Holds a pressure gauge's pointer on its shaft. The workshop pulls it off and taps it back on to reset zero, so it needs a firm seat that comes apart.

- Datum: the dial's front face, on the shaft's axis.
- Shaft: stainless nose, tapered 1:20 on diameter, 2.66 mm at the datum and 2.56 mm at its end, 2 mm in front.
- Pointer: 0.46 mm aluminium with a 5.1 mm hole; its back face must run 3.0 mm in front of the datum and must not slip.
- The window lies 9 mm in front of the datum.
- First fitted with 300 N, refitted by a light tap of about 100 N.
- Torque in use is below 1 N mm; -40 to +60 °C.
- 10,000 a year.

A taper seat lets the pointer go on at any angle and come off again. The bore matches the shaft's 1:20, from 2.65 mm at the mouth to 2.5 mm at 3 mm depth. Each side slopes 1 in 40, far below the friction of steel on steel, so it locks itself. The nose is 0.01 mm larger, which means 0.2 mm of travel past first touch. It ends 1 mm short of the taper's depth, so it never bottoms.

The sleeve is 3.6 mm across, with a wall under 0.5 mm at the mouth that can bed on the nose. It is 304, like the shaft a stainless steel, so heat doesn't loosen the seat.

The pointer slips over a 5 mm seat against a 9.5 mm head, and the seat's end is staked to a 6 mm rim behind it. The head is 1.5 mm thick and stays 4 mm from the window. A 1.4 mm hole runs through. The hub is turned and bored from the sleeve end.

The part in OpenSCAD (millimetres):

```openscad
// Hub.

$fn = 96;

POINTER_T = 0.46;
POINTER_Z = 3;
HUB_D = 9.5;
HUB_T = 1.5;
HUB_HOLE = 1.4;
HUB_SEAT = 5;
HUB_STAKE = 6;
HUB_SLEEVE = 3.6;
HUB_BORE = 2.5;
HUB_DEPTH = 3;
NOSE_TAPER = 20;
STAKE_H = 0.3;

eps = 0.01;

// Half section of a shaft that starts at z; each step is [diameter, z at its end].
function stepped(z, steps) = concat(
    [[0, z]],
    [for (i = [0 : len(steps) - 1])
        let (d = steps[i][0], start = i == 0 ? z : steps[i - 1][1])
        each [[d / 2, start], [d / 2, steps[i][1]]]],
    [[0, steps[len(steps) - 1][1]]]
);

// The hub's bore, so far in front of the dial.
function taper_d(z) = HUB_BORE + (HUB_DEPTH - z) / NOSE_TAPER;

HUB = stepped(0, [
    [HUB_SLEEVE, POINTER_Z - STAKE_H],
    [HUB_STAKE, POINTER_Z],
    [HUB_SEAT, POINTER_Z + POINTER_T],
    [HUB_D, POINTER_Z + POINTER_T + HUB_T]
]);

// Tapered nose, then a straight end.
module bore() {
    rotate_extrude()
        polygon([
            [0, -eps],
            [taper_d(-eps) / 2, -eps],
            [HUB_BORE / 2, HUB_DEPTH],
            [HUB_BORE / 2, HUB_DEPTH + 0.3],
            [0, HUB_DEPTH + 0.3]
        ]);
}

module hub() {
    difference() {
        rotate_extrude() polygon(HUB);
        translate([0, 0, -eps])
            cylinder(d = HUB_HOLE, h = POINTER_Z + POINTER_T + HUB_T + 2 * eps);
        bore();
    }
}

hub();
```
